This is the fixed half of a concealed hinge, two to a cabinet and 4,000 a year, which carries a steel door in a dusty, sometimes splashed room at 40 °C. From the hinge axis: the cabinet's sealing lip is 1.5 mm steel with its outer face 12 inboard, from 10 behind to 7.7 in front, and it ends 61.5 beyond the hinge's mid-height; a 3.8 mm pin runs through the door's U-shaped leaf, whose eyes are 42.5 apart and need 2 mm of end play or more. The shut door's side flange, 2 thick, has its inner face 5 outboard and ends 6 behind, and it swings through 110 degrees, where a 50 N push on the door's edge loads the lower hinge, through the door's stay, with 50 x 391/64 x 488/440 = 340 N.

The knuckle has to reach 12 mm from a thin lip to the pin while the door's flange swings closely round it. Eye, web and foot are one investment casting. Stainless 304 is welded to the lip without preheat, and its bore needs no coat.

The eye has a radius of 4.5, which leaves 0.5 to the flange. It is 40 long, so the leaf has 2.5 of end play. The bore is 4 mm and ten diameters deep, so it is drilled from both ends.

The web is 6.5 thick: 340 x 8 / (40 x 6.5²/6) = 10 MPa. It lies toward the front, because the open door's flange passes behind it. The foot thins from 4 to 2 mm at its rear edge for the same reason. At 110 degrees the flange's corner clears it by about half a millimetre.

The foot is 120 long, to stiffen the 1.5 mm lip almost to its end.

CAD program (OpenSCAD, mm):

```openscad
// Hinge knuckle. Its foot is welded along the body's lip, and stiffens it as far as the corner. The open door's flange passes behind its web.

$fn = 96;

BLEND_R = 0.8;
WIDTH = 400;
RIM = 20;
HINGE_X = 192;
KNUCKLE = 40;
KNUCKLE_EYE = 4.5;
KNUCKLE_WEB = 6.5;
KNUCKLE_SPAN = 120;
KNUCKLE_FOOT = [[0, 0], [4, 0], [4, 7.5], [2, 12.5], [0, 12.5]];
KNUCKLE_REACH = HINGE_X - (WIDTH / 2 - RIM);
HINGE_BORE = 4;

eps = 0.01;
foot_face = KNUCKLE_FOOT[1][0] - KNUCKLE_REACH;

// Fills the inner corner between a wall on the left and a floor below
module blend() {
    difference() {
        translate([-eps, -eps]) square(BLEND_R + eps);
        translate([BLEND_R, BLEND_R]) circle(BLEND_R);
    }
}

// Eye and web, seen along the hinge pin
module eye_profile() {
    difference() {
        union() {
            circle(KNUCKLE_EYE);
            translate([-KNUCKLE_REACH, -KNUCKLE_EYE])
                square([KNUCKLE_REACH, KNUCKLE_WEB]);
            translate([foot_face, KNUCKLE_WEB - KNUCKLE_EYE]) blend();
        }
        circle(HINGE_BORE / 2);
    }
}

// Length of the web along the pin, flared where it meets the foot
module web_plan() {
    translate([-KNUCKLE_REACH - eps, 0])
        square([KNUCKLE_REACH + KNUCKLE_EYE + 2 * eps, KNUCKLE]);
    translate([foot_face, KNUCKLE]) blend();
    translate([foot_face, 0]) mirror([0, 1]) blend();
}

module knuckle() {
    intersection() {
        translate([0, 0, -BLEND_R - 1])
            linear_extrude(KNUCKLE + 2 * (BLEND_R + 1)) eye_profile();
        rotate([90, 0, 0])
            linear_extrude(2 * KNUCKLE_EYE + 2, center = true) web_plan();
    }
    translate([-KNUCKLE_REACH, -KNUCKLE_EYE, KNUCKLE / 2])
        linear_extrude(KNUCKLE_SPAN, center = true) polygon(KNUCKLE_FOOT);
}

knuckle();
```
